- Two per polisher, so 120,000 a year. Each holds a brass brush box in place and backs up the brush's spring.
- Distances are outward from the motor's axis; the brush's centre line is the other datum.
- Box: 11.1 × 7.1 mm outside, long side along the motor, from 15 to 25.5 mm out. On one wide side it has a 2.4 mm open seam for the brush's lead, and two 0.5 mm thick tabs bent flat, from 26 to 26.5 mm out.
- Motor housing: flat seat 26 mm out with a 15.1 mm square window that narrows slightly inwards, and a 2.9 mm screw 13.5 mm behind the centre line.
- Spring: 5.5 mm across. It needs 7 mm of length outside a new brush, which ends 24.5 mm out, and pushes with 2.6 N.
- The handle's wall is 34 mm out.
- The box is at mains voltage and gets hot; cooling air should reach its wide sides.

A hot, live brass box needs a stiff insulator that does not soften or take up damp: PBT-GF30 in a flame-retardant grade, injection moulded along the brush's line.

Two legs, 7 mm long, reach in through the window and grip the box by its narrow sides with 0.06 mm of squeeze. The wide sides stay open to the air.

A 2 mm flange, 15 × 20.4 mm, spans the window and rests on the seat at both ends. One ear takes the single screw. A shallow step under the flange clamps the box's tabs against the housing, so the box cannot slide out. A slot beside it lets the brush's lead out.

The spring sits in a 6.2 mm pocket inside a small tower. The pocket's floor is 31.5 mm out, which gives the 7 mm of length asked for. With 1.5 mm of plastic behind it, the tower ends at 33 mm, 1 mm short of the handle.

The model, in OpenSCAD:

```openscad
// Brush holder. Along z from the motor's axis. Two legs hold the brass box by its narrow sides, and leave its wide ones in the draught.

$fn = 96;

DRAFT = 0.7;
RAIL_Z = 10.2;
COMMUTATOR_D = 26;
BRUSH_X = 166.5;
BRUSH = [10, 6, 11.5];
HOLDER_W = 15;
HOLDER_Y = 26;
HOLDER_END = 33;
HOLDER_SCREW_X = 180;
BOX = [BRUSH[0] + 0.1, BRUSH[1] + 0.1];
BOX_T = 0.5;
BOX_SEAM = 2.4;
BOX_START = COMMUTATOR_D / 2 + 2;
BRUSH_SPRING_OUTER = 5.5;

ear = HOLDER_SCREW_X - BRUSH_X;
between = BOX[0] - 2 * BOX_T;
leg = (HOLDER_W - between) / 2;
eps = 0.01;

// A positive taper narrows towards the top, a negative one widens.
module cone(r, h, taper = 0) {
    cylinder(h = h, r1 = r, r2 = r - h * tan(taper));
}

module rounded(width, height, r, h, taper = 0) {
    hull()
        for (x = [-1, 1], y = [-1, 1])
            translate([x * (width / 2 - r), y * (height / 2 - r), 0])
                cone(r, h, taper);
}

module slot(length, d, h, taper = 0) {
    hull()
        for (x = [-1, 1])
            translate([x * (length - d) / 2, 0, 0])
                cone(d / 2, h, taper);
}

module legs() {
    h = HOLDER_Y - BOX_START - 4;
    inset = 2 * h * tan(DRAFT);

    difference() {
        for (x = [-1, 1])
            translate([x * (between + leg) / 2, 0, 0])
                mirror([0, 0, 1])
                    linear_extrude(height = h, scale = [1 - inset / leg, 1 - inset / HOLDER_W])
                        square([leg, HOLDER_W], center = true);

        // box
        translate([0, 0, -HOLDER_Y])
            rounded(BOX[0] + 2 * BOX_T - 0.06, BOX[1] + 2 * BOX_T - 0.06, 2 * BOX_T, HOLDER_Y + eps);
    }
}

module plate() {
    difference() {
        union() {
            rounded(HOLDER_W, 2 * RAIL_Z, 2, 2, taper = 1);
            translate([ear / 2, 0, 0])
                slot(ear + 8, 8, 2, taper = 1);
        }

        translate([ear, 0, -eps])
            cone(1.6, 2 + 2 * eps, taper = -1);

        // way out for the brush's lead
        translate([0, RAIL_Z, -eps])
            rotate(90)
                slot(2 * RAIL_Z - 10, BOX_SEAM, 2 + 2 * eps, taper = -1);
    }
}

module tabs() {
    translate([-between / 2, 0, -eps])
        cube([between, RAIL_Z + eps, BOX_T + eps]);
}

module post() {
    translate([0, 0, 2])
        cone(9.6 / 2, HOLDER_END - HOLDER_Y - 2, taper = 2);
}

module bore() {
    translate([0, 0, -eps])
        cone((BRUSH_SPRING_OUTER + 0.7) / 2, HOLDER_END - HOLDER_Y - 1.5 + eps, taper = 1);
}

translate([0, 0, HOLDER_Y])
    difference() {
        union() {
            legs();
            plate();
            post();
        }
        tabs();  // clamps the box's tabs on the housing
        bore();
    }
```
